- Roof half of a folding quadcopter's body and upper jaw of its four arm hinges; 100,000 a year. The shop's moulds have no side slides.
- Datum: body middle, x forward, heights from the ground.
- Lower half meets it at 31. Six 1.4 × 8 screws, heads seated at 26.6, rise at (−52, ±20.6), (−5, ±19) and (37.5, ±27) through sockets 3.3 wide, 0.8 deep.
- Hinges at (±63.5, ±51): hub 19.2 across, top at 35.2, with an opening 14 across for the post and for the arm's four wires, which come over the hub from the body; hollow post, bore 3.8, floor 25.3; 1.7 × 8 screw seated at 24.2. Each hub pushes up with 16 N, and rotor thrust adds 39 N·mm.
- Arms open 55.5° off the long axis; the front ones fold 125.5° rearward, the rear ones 137° forward.
- Battery enters from the tail: 29.8 wide, 32.3 over the runners on its sides, which reach up to 31; top 42, front end x = 13. Fingers must reach a 12 wide ledge on its end, 44.2 high.
- Button at x = 18.4: cap 8 across, top 45.9; sprung legs, 7.1 over their barbs, catch at 33.6.
- Folded blades pass at 48.

The hinges decide most of this shell. At each elbow a 3.5 mm boss reaches down inside the hollow post with 0.3 mm of play and lands on its floor. The elbow screw therefore pulls boss against floor and cannot squeeze the arm. Three ribs level with the jaw, at 35.22, bear on the back of the hub and help the jaw to take the spring's push.

It is moulded in ABS, which takes tapping screws, and parts at the seam. The roof is 1.4 mm thick and the sides 1.2. Six spigots, 3.0 mm across and 0.8 long, drop into the lower half's sockets and line the halves up before the screws bite.

Two lengthwise ribs end at 42.2, 0.2 above the battery, and keep it down. A 16 mm scallop at the tail makes room for a finger over the ledge. The button's cap lies in an 8.3 mm well, and a 6.2 mm bore runs down through a collar, under which the barbs spring out. The roof peaks at 46.3, below the folded blades.

The model, in build123d:

```python
"""Upper shell."""

import functools
import math
from build123d import *

SEAM = 31  # shells and arms both part here
ARM_TOP = 35.2
FORK_TOP = ARM_TOP + 0.02  # the detent's spring presses the arm against this jaw
STUB_TOP = 39.7
WALL = 1.2
ROOF_WALL = 1.4
THIN_WALL = 1.0
DRAFT = 0.7
SCREW_PILOT = 1.1
ELBOW_PILOT = 1.35
LONG_SCREW = 8
PILOT_SPARE = 0.6
BOSS_D, SPIGOT_D, SPIGOT = 3.1, 3, 0.8
HOOD_ROWS = [(-58.4, 19.8, 44.4), (-43, 21, 45.4), (-29, 22.1, 45.9), (-8, 23.6, 46.3), (15, 24.2, 46.3), (48, 23.9, 44.8), (66, 21.5, 42), (76, 17.5, 38.5)]  # x, half width, top
HOOD_FULLNESS = 4
FRONT_SHOULDER = [(84.8, 17.2, 3), (74, 30, 6), (62.5, 32.1, 20), (29.3, 34.2, 2), (10, 20.2, 0)]
FRONT_SHOULDER_TOP = [(0, SEAM), (0.6, 36.5), (4.5, 40.2), (12, 41.4)]
REAR_SHOULDER = [(-20, 19, 0), (-33.6, 31.4, 2.5), (-48, 31.4, 3), (-58.9, 20.6, 3), (-60.8, 14, 0)]
REAR_SHOULDER_TOP = [(0, SEAM), (0.4, 36.5), (4, 40.4)]
SHELL_SCREWS = [(x, side * y) for x, y in ((-52, 20.6), (-5, 19), (37.5, 27)) for side in (1, -1)]
SHELL_SCREW_SEAT = 26.6
SCALLOP_X, SCALLOP_R = -57.6, 8  # finger room over the battery's end
ELBOW_X, ELBOW_Y = 63.5, 51
SPLAY = 55.5
STUB_R, STUB_TAPER, STUB_LENGTH = 10.2, 3.4, (36, 42)  # lengths: front, rear
STUB_TOP_EDGE = [(0, SEAM), (0.25, 38.3), (1.6, STUB_TOP)]
FRONT_FOLD, REAR_FOLD, FOLDED_PLAY = 125.5, 137, 5.5
POST_FLOOR = 25.3
ELBOW_SEAT = 24.2
ELBOW_BOSS_D = 3.5
THRUST_RIBS = (170, 255, 315)
HUB_R = 9.6
ARM_TAPER = -2
HUB_OPENING = 7
PACK_REAR, PACK_FRONT, PACK_HALF, PACK_LOW, PACK_TOP, PACK_CORNER, PACK_PLAY = -60.5, 13, 14.9, 23.5, 42, 3, 0.2
RUNNER_REAR = -54
RUNNER_Y = 16.15
RUNNER_LOW = 29.9
BAY_RIB = 1.5
BUTTON_X = 18.4
BUTTON_D = 8
BUTTON_TOP = 45.9
BUTTON_CAP = 1.8
BUTTON_COLLAR, BUTTON_BORE, BUTTON_PLAY, BUTTON_FLOAT = 34, 6.2, 0.3, 0.4  # the float keeps the shells from pressing the switch
BUTTON_FLOOR = BUTTON_TOP - BUTTON_CAP - BUTTON_FLOAT
ARMS = [("front left", (ELBOW_X, ELBOW_Y), SPLAY, 1, FRONT_FOLD, FRONT_FOLD),
        ("front right", (ELBOW_X, -ELBOW_Y), -SPLAY, -1, FRONT_FOLD, FRONT_FOLD - FOLDED_PLAY),
        ("rear left", (-ELBOW_X, ELBOW_Y), 180 - SPLAY, -1, REAR_FOLD, REAR_FOLD),
        ("rear right", (-ELBOW_X, -ELBOW_Y), SPLAY - 180, 1, REAR_FOLD, REAR_FOLD)]
ELBOWS = [elbow for _, elbow, *_ in ARMS]


def tan(degrees):
    return math.tan(math.radians(degrees))


def polar(radius, degrees, centre=(0, 0)):
    return centre[0] + radius * math.cos(math.radians(degrees)), centre[1] + radius * math.sin(math.radians(degrees))


def pair(x, y):
    return [(x, y), (x, -y)]


def both_sides(half):
    """A whole outline, anticlockwise, from its left half listed front to rear."""
    return [*half, *((x, -y, r) for x, y, r in reversed(half))]


def oblong(x0, x1, y0, y1, radius=0):
    return [(x1, y1, radius), (x0, y1, radius), (x0, y0, radius), (x1, y0, radius)]


def moved_in(corners, inset):
    """Anticlockwise corners (u, v[, radius]) with every side moved inward."""
    result = []
    for a, b, c in zip([corners[-1], *corners], corners, [*corners[1:], corners[0]]):
        here = Vector(*b[:2])
        p, q = (here - Vector(*a[:2])).normalized(), (Vector(*c[:2]) - here).normalized()
        here += Vector(-p.Y - q.Y, p.X + q.X) * (inset / (1 + p.dot(q)))
        radius = b[2] if len(b) > 2 else 0
        result.append((here.X, here.Y, max(radius - inset * math.copysign(1, p.cross(q).Z), 0.4) if radius else 0))
    return result


def outline(corners, inset=0):
    """The closed line round these corners, each rounded by its radius."""
    corners, turns = moved_in(corners, inset), []
    for a, b, c in zip([corners[-1], *corners], corners, [*corners[1:], corners[0]]):
        here = Vector(*b[:2])
        p, q = (Vector(*a[:2]) - here).normalized(), (Vector(*c[:2]) - here).normalized()
        half = p.get_angle(q) / 2
        reach, bulge = b[2] / tan(half), b[2] / math.sin(math.radians(half)) - b[2]
        turns.append((here + p * reach, here + (p + q).normalized() * bulge, here + q * reach) if b[2] else (here,))
    edges = []
    for turn, following in zip(turns, [*turns[1:], turns[0]]):
        edges += [Edge.make_three_point_arc(*turn)] if len(turn) == 3 else []
        edges.append(Edge.make_line(turn[-1], following[0]))
    return Wire(edges)


def lever(radius, taper, length, inset=0):
    """The outline of a bar along +x with a round end about the origin."""
    radius -= inset
    side, far = polar(radius, 90 + taper), radius / math.cos(math.radians(taper)) + (length - inset) * tan(taper)
    return Wire([Edge.make_three_point_arc(side, (-radius, 0), (side[0], -side[1])),
                 *Wire.make_polygon([(side[0], -side[1]), (length - inset, -far), (length - inset, far), side], close=False).edges()])


def stack(ring, edge, inset=0):
    """A body on the outline ring(inset) with this edge profile; with an inset, the room inside it, open past the first level."""
    way = 1 if edge[-1][1] > edge[0][1] else -1
    levels = moved_in([*edge, (99, edge[-1][1]), (99, edge[0][1])], -way * inset)[:-2]
    levels[0] = (levels[0][0], edge[0][1] - way * bool(inset), 0)
    return Solid.make_loft([Pos(0, 0, z) * ring(step) for step, z, _ in levels], ruled=True)


def prism(line, z0, z1, draft=0):
    """An outline drawn from z0 to z1, narrowing toward z1 by the draft."""
    face = Face(Pos(0, 0, z0) * line)
    face = face if face.normal_at().Z * (z1 - z0) > 0 else -face
    return Solid.extrude_taper(face, Vector(0, 0, z1 - z0), draft) if draft else Solid.extrude(face, (0, 0, z1 - z0))


def across(line, y0, y1):
    """A side view (x, z) drawn across the body."""
    return Solid.extrude(Face(Plane.XZ.offset(-y0) * line), (0, y1 - y0, 0))


def along(line, x0, x1):
    """An end view (y, z) drawn along the body."""
    return Solid.extrude(Face(Plane.YZ.offset(x0) * line), (x1 - x0, 0, 0))


def turned(line, at=(0, 0)):
    """A half section (r, z) turned about an upright axis."""
    return Pos(*at) * Solid.revolve(Face(Plane.XZ * line), 360, Axis.Z)


def boss(at, z0, z1, d):
    """A drafted boss or core pin that grows from z0 and is d across at its free end z1."""
    return Solid.make_cone(d / 2 + abs(z1 - z0) * tan(DRAFT), d / 2, abs(z1 - z0), Plane((*at, z0), z_dir=(0, 0, z1 - z0)))


def rib(a, b, z0, z1, thickness=THIN_WALL):
    """A drafted rib from a to b that grows from z0 to its free edge z1."""
    run = Vector(*b) - Vector(*a)
    line = outline(oblong(0, run.length, -thickness / 2, thickness / 2), -abs(z1 - z0) * tan(DRAFT))
    return Location(a, math.degrees(math.atan2(run.Y, run.X))) * prism(line, z0, z1, DRAFT)


def hood_section(x, half, top, inset):
    """A full arch over the seam, drafted at its feet."""
    half, rise, lean = half - inset, top - inset * ROOF_WALL / WALL - SEAM, 0.03
    arch = [(math.cos(math.radians(a)) ** (2 / HOOD_FULLNESS), math.sin(math.radians(a)) ** (2 / HOOD_FULLNESS)) for a in (4, 14, 30, 50, 70, 84)]
    left = [(half + 2 * lean, SEAM - 2), (half, SEAM), *(((half - lean * rise * v) * u, SEAM + rise * v) for u, v in arch)]
    points = [(x, y, z) for y, z in [*left, (0, SEAM + rise), *((-y, z) for y, z in reversed(left))]]
    steps = [0, 2, 5.5, 9, 12.5, 17, 22.5, 28, 37]
    return Wire([Edge.make_spline(points, parameters=[*steps, *(2 * steps[-1] - s for s in reversed(steps[:-1]))]), Edge.make_line(points[-1], points[0])])


def hood(inset):
    arch = Solid.make_loft([hood_section(*row, inset) for row in HOOD_ROWS])
    rear, front, low = HOOD_ROWS[0][0] + 0.2, HOOD_ROWS[-1][0] - 0.5, SEAM - inset - bool(inset)
    return arch & across(outline([(front, 50), (rear + 1.5, 50), (rear, low), (front, low)], inset), -30, 30)


def shoulder(half, edge, inset):
    return stack(functools.partial(outline, both_sides(half)), edge, inset)


def stubs(edge, inset):
    return [Location(elbow, direction + 180) * stack(functools.partial(lever, STUB_R, STUB_TAPER, STUB_LENGTH[elbow[0] < 0]), edge, inset) for _, elbow, direction, *_ in ARMS]


def throat_place(elbow, direction, way, fold):
    """x runs along the folded arm's outer flank."""
    return Location(elbow, direction + way * (fold - ARM_TAPER))


def forks(floor, grow=0):
    """The room that each arm swings in, from the seam to one jaw of its stub."""
    past, flank = SEAM + math.copysign(1, SEAM - floor), HUB_R + 0.45
    return [throat_place(elbow, direction, way, fold) * prism(outline(oblong(-13, 29, *sorted((way * flank, -way * 13))), -grow), past, floor + math.copysign(grow, floor - SEAM), 1)
            for _, elbow, direction, way, fold, _ in ARMS]


def throat_walls(z0, z1):
    """Walls that close the stubs behind the folded arms, short of the way for the wires."""
    return [throat_place(elbow, direction, way, fold) * rib((7, way * (HUB_R + 0.95)), (29 if elbow[0] < 0 else 23, way * (HUB_R + 0.95)), z0, z1, 1.5) for _, elbow, direction, way, fold, _ in ARMS]


def pack_section(inset=0):
    low, top = PACK_HALF - 0.12, PACK_HALF - 0.2
    half = [(low - PACK_CORNER, PACK_LOW, 0), (low, PACK_LOW + PACK_CORNER, 0), (PACK_HALF, SEAM, 0), (top, PACK_TOP, PACK_CORNER)]
    return outline([*half, *((-y, z, r) for y, z, r in reversed(half))], inset)


def battery_bay(grow=0):
    """The pack's way, with a groove for each runner."""
    play = PACK_PLAY + grow
    grooves = along(outline(oblong(-RUNNER_Y - play - 0.05, RUNNER_Y + play + 0.05, RUNNER_LOW - play, SEAM + play)), PACK_REAR - 2, RUNNER_REAR + 2)
    return along(pack_section(-play), PACK_REAR - 2, PACK_FRONT).fuse(grooves)


@functools.cache
def upper_body(inset=0):
    return hood(inset).fuse(shoulder(FRONT_SHOULDER, FRONT_SHOULDER_TOP, inset), shoulder(REAR_SHOULDER, REAR_SHOULDER_TOP, inset), *stubs(STUB_TOP_EDGE, inset))


def button_bore():
    return boss((BUTTON_X, 0), BUTTON_COLLAR - 1, BUTTON_TOP - BUTTON_CAP, BUTTON_BORE)


def button_well():
    """The cap's recess, whose floor takes a heavy thumb, with a lead-in to the bore."""
    floor, radius = BUTTON_FLOOR, (BUTTON_D + BUTTON_PLAY) / 2
    return turned(outline([(0, floor - 0.4), (BUTTON_BORE / 2 - 0.05, floor - 0.4), (BUTTON_BORE / 2 + 0.35, floor), (radius, floor), (radius + 0.03, BUTTON_TOP - 0.2), (radius + 1.2, BUTTON_TOP + 1), (0, BUTTON_TOP + 1)]), (BUTTON_X, 0))


def scallop(grow=0):
    return boss((SCALLOP_X, 0), PACK_TOP + 6, PACK_TOP + PACK_PLAY - 0.1, 2 * (SCALLOP_R + grow))


roof, stub_roof = HOOD_ROWS[3][2], STUB_TOP - WALL / 2
with BuildPart() as room:
    add(upper_body(WALL))
    add(throat_walls(stub_roof, SEAM), mode=Mode.SUBTRACT)
    add([boss((BUTTON_X, 0), roof, BUTTON_COLLAR, BUTTON_BORE + 2.2), boss((BUTTON_X, 0), roof, BUTTON_FLOOR - WALL, BUTTON_D + 2.4)], mode=Mode.SUBTRACT)
    # Ribs that keep the battery down and line its mouth
    add([rib((-58, y), (PACK_FRONT - 2, y), roof, PACK_TOP + PACK_PLAY, WALL) for _, y in pair(0, SCALLOP_R + WALL / 2)], mode=Mode.SUBTRACT)
    add([scallop(WALL), *(rib((-61, y), (-54, y), roof, SEAM + PACK_PLAY, BAY_RIB) for _, y in pair(0, PACK_HALF + BAY_RIB / 2))], mode=Mode.SUBTRACT)
    add([boss(at, roof, SEAM - 2, BOSS_D - 0.03) for at in SHELL_SCREWS], mode=Mode.SUBTRACT)
    add([rib((x, y * 1.05), (x, y * 1.3), roof, SEAM + 0.2, WALL) for x, y in SHELL_SCREWS[2:4]], mode=Mode.SUBTRACT)
    # Ribs that bear on the back of each hub, level with the jaw
    add([rib(polar(HUB_OPENING - 0.4, direction + way * angle, elbow), polar(10.8, direction + way * angle, elbow), stub_roof, FORK_TOP)
         for _, elbow, direction, way, *_ in ARMS for angle in THRUST_RIBS], mode=Mode.SUBTRACT)
with BuildPart() as shell:
    add(upper_body())
    add(room.part, mode=Mode.SUBTRACT)
    add([*forks(FORK_TOP), battery_bay(), scallop(), button_bore(), button_well()], mode=Mode.SUBTRACT)
    add([boss(at, SEAM + 0.5, SEAM - SPIGOT, SPIGOT_D) for at in SHELL_SCREWS])
    add([boss(at, SEAM - 1, SHELL_SCREW_SEAT + LONG_SCREW + PILOT_SPARE, SCREW_PILOT - 0.05) for at in SHELL_SCREWS], mode=Mode.SUBTRACT)
    # Bosses for the elbow screws, which go down inside the posts
    tip, root = ELBOW_BOSS_D / 2, ELBOW_BOSS_D / 2 + (stub_roof - POST_FLOOR) * tan(0.55)
    with Locations(*ELBOWS):
        add(turned(outline([(0, POST_FLOOR), (tip - 0.35, POST_FLOOR), (tip, POST_FLOOR + 0.7), (root, stub_roof - 1.4), (root + 1.1, stub_roof), (0, stub_roof)])))
        add(boss((0, 0), POST_FLOOR - 1, ELBOW_SEAT + LONG_SCREW + 3, ELBOW_PILOT - 0.15), mode=Mode.SUBTRACT)

result = shell.part
```
